The robot's plastic skirt has a hatch front and back. Along the lower edge of each, three screws need something to bite into behind the skirt. Same piece at all six places.

Datum: the screw's axis where it meets the outer skin. The hatch and the skirt are both 3.2 mm thick and flush. The hatch ends 8 to 11 mm below the screw; then comes a 0.8 mm gap, then skirt, whose hem is 39 mm below the screw. The skin is round in plan, with a radius of 253.5 mm at 28 mm below the screw, 251.9 at the screw and 251.4 at 8 mm above.

The screw is a 2.9 x 9.5 tapping screw, square to the skin. Dealers undo it at each service. The hatch weighs 0.2 kg. A caster swings past: from 14 mm below the screw downward, keep within 4.5 mm of the skirt's inside. 720 a year.

The tab has to sit flat on a wall that curves two ways, at 720 a year. Printed in nylon powder, the curve costs no tool, and PA12 takes a tapping screw again and again.

It is a 22 x 36 mm plate, 3.5 mm thick, shaped to the skirt's inside less a 0.1 mm glue line. It reaches 28 mm down from the screw, which leaves at least 16 mm of height to bond to the skirt and keeps it 11 mm above the hem. Upward it goes 8 mm, behind the hatch, so the hatch's edge is backed on both sides of the screw.

At the screw a 9 mm boss brings the depth to 8.9 mm, with a 2.3 mm pilot hole right through. The screw goes in about 6 mm; some 2.3 mm of that is its point, so a little under 4 mm of full thread bites, which is ample for a 0.2 kg hatch. The boss stays near the screw, above the caster's path; lower down there is only the plate, 3.6 mm in from the wall.

The part in CadQuery (millimetres):

```python
"""Lower hatch tab, drawn in place behind the front hatch's middle screw.

The z axis is the skirt's own, z = 0 is the floor and -y is ahead; the brief's datum lies at (0, -251.9, 64).
"""

import math
import cadquery as cq

PILOT = {2.2: 1.7, 2.9: 2.3}  # pilot holes for tapping screws
BOND = 0.1  # glue line
SHELL = 3.2
SKIRT_Z0, SKIRT_Z1 = 25, 248
SKIRT_R, SKIRT_DRAFT, SKIRT_CROWN, SKIRT_ROLL = 254, 11, 31, 6  # radius at the hem; what taper, crown and the roll into the waist take off it
HATCH_Z = 133
HATCH_SCREW_RISE = 69
TAB_W, TAB_IN, TAB_OUT, TAB_T, TAB_BOSS, TAB_DEEP = 22, 8, 28, 3.5, 9, 9


def skirt_radius(z, inset=0.0):
    """The bell at this height, inset below its skin."""
    def skin(z):
        u = (z - SKIRT_Z0) / (SKIRT_Z1 - SKIRT_Z0)
        return SKIRT_R - SKIRT_DRAFT * u - SKIRT_CROWN * u ** 3 - SKIRT_ROLL * u ** 16
    rise = skin(z + inset + 0.5) - skin(z + inset - 0.5)
    return skin(z) - inset * math.hypot(1, rise)


def bell_body(inset):
    """The skirt's front, where it is round."""
    levels = [SKIRT_Z0 + (SKIRT_Z1 - SKIRT_Z0) * k / 20 for k in range(21)]
    side = [(skirt_radius(z, inset), z) for z in levels]
    return (
        cq.Workplane("XZ")
        .moveTo(0, SKIRT_Z0)
        .lineTo(*side[0])
        .spline(side[1:], includeCurrent=True)
        .lineTo(0, SKIRT_Z1)
        .close()
        .revolve(360, (0, 0, 0), (0, 1, 0))
    )


def bell_seat(z):
    """On the skirt's front line: z is square to the skin, y points up it."""
    return cq.Plane(
        origin=(0, -skirt_radius(z), z),
        xDir=(1, 0, 0),
        normal=(0, -1, skirt_radius(z - 0.5) - skirt_radius(z + 0.5)),
    )


def make_lower_hatch_tab():
    """Bonded behind the skirt's edge; it takes one hatch screw"""
    place = bell_seat(HATCH_Z - HATCH_SCREW_RISE)
    tab = (
        cq.Workplane(place)
        .center(0, (TAB_IN - TAB_OUT) / 2)
        .rect(TAB_W, TAB_IN + TAB_OUT)
        .extrude(-2 * TAB_DEEP)
        .edges(cq.selectors.ParallelDirSelector(place.zDir))
        .fillet(4)
        .cut(bell_body(SHELL + BOND + TAB_T))
    )
    boss = (
        cq.Workplane(place)
        .workplane(offset=-SHELL - TAB_DEEP)
        .circle(TAB_BOSS / 2)
        .extrude(TAB_DEEP + 1)
    )
    pilot = (
        cq.Workplane(place)
        .workplane(offset=-2 * TAB_DEEP)
        .circle(PILOT[2.9] / 2)
        .extrude(2 * TAB_DEEP + 1)
    )
    return tab.union(boss).intersect(bell_body(SHELL + BOND)).cut(pilot)


result = make_lower_hatch_tab()
```
